Four of these hold a drone's arms in its hub, so we need 240 a year, all alike. Datum: the clamp's centre on the arm's axis, x outward, z up.

The arm is an aluminium tube of 31.75 mm. Flat plates lie at z ±20 mm, and four M4 bolts pass through both at x ±25.5, y ±21. They are the only thing that can tighten the joint. At worst the tube brings 212 N m, bending upward, which has to reach the plates without play.

A 3 mm spring pin, driven in from above at x 0, y 0, keeps the tube from turning. On the lower plate stands a nut, 7.9 mm across and 2 mm high, at x 13.9; the end of its screw stands 3 mm above the plate. Under two of the arms it is at y +12.5, under the other two at y -12.5. The hub's shell begins at x 36. The drone flies outdoors; the clamp sits inside the hub, which is sealed to IP54.

The moment must pass from a round tube into two plates 40 mm apart, so I make the clamp one block of that height, milled from 6061-T6, 63 mm long and 52 mm wide.

The seat is bored to 31.8 mm, 0.05 over the tube. A 1.2 mm slit opens one side only: the plate bolts on that side squeeze the tube, while the uncut side stays a solid web between the plates. The slit is sawn last, so the bore is cut in a stiff block.

The bolts pass 4.3 mm holes in 12 mm wide ends. Between the ends both flanks are cut back to a 38 mm waist, which saves weight and still leaves 3.1 mm beside the bore.

The bolts alone would not keep the clamp free of play at the worst load. 212 N m over 40 mm is 5.3 kN along each plate, while four stainless M4 bolts, at about 2.8 kN each and a friction of 0.2, hold only 2.2 kN; beyond that the clamp would slip a few tenths of a millimetre until the bolts bear. So top and bottom each take two 4 x 8 mm hardened steel dowels, pressed 5 mm deep at x 25.5, y 13 and x -25.5, y -13, where 2.7 mm is left to the bore. Of the plates' designer I ask reamed 4 mm holes to match, eight in each plate. Each dowel bears at most 2.65 kN, or 221 MPa on the 3 mm of it that stands in the plate, under the 276 MPa at which 6061-T6 yields.

Two recesses, 9 mm across and 4 mm deep, clear the nut and its screw's end on either side, so one part serves all four arms. A 3 mm hole from the top takes the pin.

The part in CadQuery (millimetres):

```python
"""Root clamp. One block from plate to plate: its unslit side is the web that takes the arm's moment into them."""

import math
import cadquery as cq

ARM_Z = 468
TUBE_BORE = 31.8
CLOCK_D = 3
LEAD_IN = 0.4
PLATE_T = 3.04
CLAMP_H, CLAMP_W, CLAMP_T, CLAMP_WAIST, CLAMP_CORNER = 20, 52, 12, 38, 6.5
CLAMP_R = (70, 121)
CLAMP_BOLT_Y, CLAMP_HOLE = 21, 4.3  # ISO 273 fine
CLAMP_DOWEL_Y, CLAMP_DOWEL = 13, (4, 5)  # reamed for a press fit: the dowels bear the arm's moment in shear, without play
CLAMP_RECESS = (9, 4)  # over the nut on the lower plate and its screw's end
LOWER_PLATE_Z = ARM_Z - CLAMP_H - PLATE_T
SLIT = 1.2
SKID_X = 243
SKID_Z = 14
LEG_Y = 54
SPLAY = 20
LEG_TOP = (LOWER_PLATE_Z - SKID_Z) / math.cos(math.radians(SPLAY))
LEG_TOP_X = SKID_X - LEG_TOP * math.sin(math.radians(SPLAY))
LEG_SOCKET_SCREW_Y = 14.5


def corners(x, y):
    return [(-x, -y), (x, -y), (x, y), (-x, y)]


def holes(points, z, d, depth):
    return cq.Workplane("XY", origin=(0, 0, z)).pushPoints(points).circle(d / 2).extrude(depth)


CLAMP_MID, CLAMP_PITCH = sum(CLAMP_R) / 2, CLAMP_R[1] - CLAMP_R[0]
CLAMP_L = CLAMP_PITCH + CLAMP_T
UNDER_CLAMP = (
    (LEG_TOP_X + LEG_Y + LEG_SOCKET_SCREW_Y) * math.sqrt(0.5),
    (LEG_Y + LEG_SOCKET_SCREW_Y - LEG_TOP_X) * math.sqrt(0.5),
)
CLAMP_RECESSES = [(UNDER_CLAMP[0] - CLAMP_MID, side * UNDER_CLAMP[1]) for side in (-1, 1)]
CLAMP_DOWELS = [(CLAMP_PITCH / 2, CLAMP_DOWEL_Y), (-CLAMP_PITCH / 2, -CLAMP_DOWEL_Y)]

waist = (
    cq.Workplane("XY")
    .pushPoints([(0, CLAMP_WAIST / 2 + 10), (0, -CLAMP_WAIST / 2 - 10)])
    .box(CLAMP_PITCH - CLAMP_T, 20, 2 * CLAMP_H)
    .edges("|Z")
    .fillet(CLAMP_CORNER)
)
bore = cq.Workplane("YZ").circle(TUBE_BORE / 2).extrude(CLAMP_L / 2, both=True)
slit = cq.Workplane("XY").box(2 * CLAMP_L, CLAMP_W, SLIT).translate((0, CLAMP_W / 2, 0))

clamp = (
    cq.Workplane("XY")
    .box(CLAMP_L, CLAMP_W, 2 * CLAMP_H)
    .cut(waist)
    .cut(holes(corners(CLAMP_PITCH / 2, CLAMP_BOLT_Y), -CLAMP_H, CLAMP_HOLE, 2 * CLAMP_H))
    .cut(bore)
    .faces(">X")
    .edges("%CIRCLE")
    .chamfer(LEAD_IN)
    .cut(holes(CLAMP_RECESSES, -CLAMP_H, *CLAMP_RECESS))
    .cut(holes(CLAMP_DOWELS, -CLAMP_H, *CLAMP_DOWEL))
    .cut(holes(CLAMP_DOWELS, CLAMP_H - CLAMP_DOWEL[1], *CLAMP_DOWEL))
    .cut(holes([(0, 0)], 0, CLOCK_D, CLAMP_H))
    .cut(slit)
)

result = clamp
```
